We need the cap that presses a rubber seal round two leads onto the deck of a motor's cable outlet. Origin: the deck's top, at the 7 mm lead's centre, Y rearward.

The second lead, 6 mm, is at Y = 9. The seal is two joined bushes, 8.4 and 8 mm across and 4 mm high, with a volume of 263 mm³. It wants about 15% squeeze and some room to bulge.

Four M2.5 screws pass down into metal below the deck, at X ±9.5, Y 0 and X ±10, Y 9.5. Through this cap they also hold the outlet down on its gasket. Their washers are 5.5 mm across, and head and washer together are 2.6 mm high. The deck is 20 mm wide from Y −12, 24 mm from −4.5, and 27 mm from 5.5 to 15. Nothing but the leads may rise more than 7 mm above it.

The leads' pull does not reach this piece. It sits outside the seal, in splashes and oil mist, at 20,000 a year.

The load is the seal's push and, under the screw heads, the force that squeezes the outlet's gasket, which goes straight down into the deck. Four screws share it, so a PBT moulding with 30% glass is enough. It parts at its foot and draws straight, with 1° of draft.

The pocket sets the seal. At 3.4 mm deep it squeezes the 4 mm rubber by 15%, and the cap's foot stops on the deck, so the squeeze doesn't depend on how hard the screws are turned. The pocket is 9.8 mm wide and 18.5 mm long, which leaves about a sixth of its room free for the rubber to bulge.

The cap is 5 mm high, so 1.6 mm of roof lies over the rubber. Round the screws it drops to 3 mm, and their heads end 5.6 mm above the deck, inside the 7 mm allowed. Both lead holes are 7.6 mm. At the front a rounded nose of 5.9 mm radius carries the wall round the larger bush.

The part in FreeCAD (millimetres):

```python
"""Cable clamp. Cap that squeezes the grommet round both leads and onto the outlet's deck.

A station is a distance behind the motor's mounting face; the origin lies at station 38.
"""

import math

import FreeCAD as App
import Part
from FreeCAD import Vector

M2_5, M3 = 2.5, 3
CLEARANCE = {M2_5: 2.9, M3: 3.4}
POWER_AT, ENCODER_AT = 38, 47
LEAD_PITCH = ENCODER_AT - POWER_AT
OUTLET_END = 53
POWER_BLOCK = (24, 33.5, 1.5)
ENCODER_BLOCK = (27, 43.5, 1.5)
CLAMP_H, CLAMP_SEAT, CLAMP_INSET = 5, 3, 1
CLAMP_NOSE_R = 5.9
CLAMP_HOLE, CLAMP_NOTCH_W = 7.6, 5.9
POWER_SCREW, ENCODER_SCREW = (9.5, POWER_AT), (10, 47.5)  # from the middle, station
PLASTIC_DRAFT, PLASTIC_R = 1, 0.4
GLAND_W, GLAND_END, GLAND_H = 9.8, 51.6, 3.4  # the grommet is squeezed by 15% and fills 83% of this pocket
RUBBER_PLAY = 0.1
OUTLET_SCREWS = [(side * x, at - POWER_AT) for x, at in (POWER_SCREW, ENCODER_SCREW) for side in (-1, 1)]


def slab(width, start, radius, height, end=OUTLET_END, taper=PLASTIC_DRAFT):
    """Drafted block with rounded corners on the outlet's deck, between two stations."""
    x = width / 2 - radius
    y0, y1 = start + radius - POWER_AT, end - radius - POWER_AT
    corners = [(x, y1, 0), (-x, y1, 90), (-x, y0, 180), (x, y0, 270)]
    wires = []
    for z in (0, height):
        r = radius - z * math.tan(math.radians(taper))
        arcs = [Part.makeCircle(r, Vector(cx, cy, z), Vector(0, 0, 1), a, a + 90) for cx, cy, a in corners]
        edges = []
        for arc, following in zip(arcs, arcs[1:] + arcs[:1]):
            edges += [arc, Part.makeLine(arc.Vertexes[-1].Point, following.Vertexes[0].Point)]
        wires.append(Part.Wire(edges))
    return Part.makeLoft(wires, True, True)


notch_r = CLAMP_NOTCH_W / 2
nose_top_r = CLAMP_NOSE_R - CLAMP_H * math.tan(math.radians(PLASTIC_DRAFT))
part = Part.makeCone(CLAMP_NOSE_R, nose_top_r, CLAMP_H)
for width, start, radius in (POWER_BLOCK, ENCODER_BLOCK):
    part = part.fuse(slab(width, start, radius, CLAMP_SEAT)).removeSplitter()
    part = part.fuse(slab(width - 2 * CLAMP_INSET, start, radius, CLAMP_H)).removeSplitter()

# notches that sink the screw heads
for (x, at), end in ((POWER_SCREW, ENCODER_BLOCK[1] + 0.1), (ENCODER_SCREW, ENCODER_SCREW[1] + notch_r)):
    notch = slab(2 * CLAMP_NOTCH_W, at - notch_r, notch_r - 0.1, CLAMP_H, end, -PLASTIC_DRAFT)
    for side in (-1, 1):
        part = part.cut(notch.translated(Vector(side * (x - notch_r + CLAMP_NOTCH_W), 0, CLAMP_SEAT)))

# the gland, with room for the rubber to bulge
gland = slab(GLAND_W, POWER_AT - GLAND_W / 2, GLAND_W / 2 - RUBBER_PLAY, GLAND_H, GLAND_END)
part = part.cut(gland).removeSplitter()
ceiling = [
    e for e in part.Edges
    if e.BoundBox.ZMin > GLAND_H - 0.01 and e.BoundBox.ZMax < GLAND_H + 0.01
]
part = part.makeFillet(PLASTIC_R, ceiling)

holes = [Part.makeCylinder(CLAMP_HOLE / 2, CLAMP_H + 2, Vector(0, y, -1)) for y in (0, LEAD_PITCH)]
holes += [Part.makeCylinder(CLEARANCE[M2_5] / 2, CLAMP_H + 2, Vector(x, y, -1)) for x, y in OUTLET_SCREWS]
for hole in holes:
    part = part.cut(hole)

result = part.removeSplitter()
Part.show(result)
```
